Close the top of a ceramic vacuum seal and seal a wire into it. Measure from the insulator's upper shoulder, which is 5.0 mm across. Above it rises a metallised alumina seat, 4.4 across and 3 high, with a 0.3 chamfer at its top. A 1.3 mm nickel-alloy wire comes up through the ceramic on the axis; it shrinks more than alumina on cooling.

The neighbouring cap stands 7.9 mm away at another potential, and 2 mm of air must remain between equal caps. Keep below 10 mm high, since connector parts are welded to the wire further up.

Both joints are made in one vacuum furnace run at about 830 °C. Afterwards the cap holds 1 bar and takes up to 5 N along the wire when connectors are pulled. It must survive bakeout at 400 °C. Yearly need: 4,800.

Two joints with different partners shape this piece. Kovar suits the alumina, so I turn the cap from annealed Kovar bar and plate it with 4 µm of nickel.

The skirt is 4.5 inside and 5.2 outside. Its 0.35 wall yields rather than crack the ceramic, and 0.05 a side is left for filler. The rim seats on the shoulder. The inside is 3.3 deep, so 0.3 stays free above the ceramic. The braze laps 2.7 mm below the seat's chamfer: at 5 N the shear is 5/(π × 4.4 × 2.7) = 0.13 MPa.

Above the skirt the head widens to 5.6, which leaves 2.3 mm to the next cap. A 1.4 hole holds the wire over 3.9 mm, three wire diameters, with 0.05 a side for filler. It ends in a neck that tapers from 2.6 to 2.0 over 1.2 mm. At the tip the wall is only 0.3, so it can follow the shrinking wire. The total height is 7.2.

CAD program (CadQuery, mm):

```python
"""Cap. The rim of its skirt stands on z = 0."""

import cadquery as cq

SLEEVE_D = 5.2
BAND_TOP = 9.5
CAP_D, CAP_STEP, CAP_TOP, CAP_R = 5.6, 12.8, 15.5, 0.3
NECK_D, NECK_TIP, NECK_H = 2.6, 2, 1.2
SEAL_BORE = 4.5
CAP_DEPTH = 3.3
CAP_HOLE = 1.4

step, top = CAP_STEP - BAND_TOP, CAP_TOP - BAND_TOP
cap = (
    cq.Workplane("XZ")
    .moveTo(SEAL_BORE / 2, 0)
    .lineTo(SLEEVE_D / 2, 0)
    .lineTo(SLEEVE_D / 2, step)
    .lineTo(CAP_D / 2, step)
    .lineTo(CAP_D / 2, top - CAP_R)
    .tangentArcPoint((CAP_D / 2 - CAP_R, top), relative=False)
    .lineTo(NECK_D / 2, top)
    .lineTo(NECK_TIP / 2, top + NECK_H)
    .lineTo(CAP_HOLE / 2, top + NECK_H)
    .lineTo(CAP_HOLE / 2, CAP_DEPTH)
    .lineTo(SEAL_BORE / 2, CAP_DEPTH)
    .close()
    .revolve(360, (0, 0, 0), (0, 1, 0))
)

result = cap
```
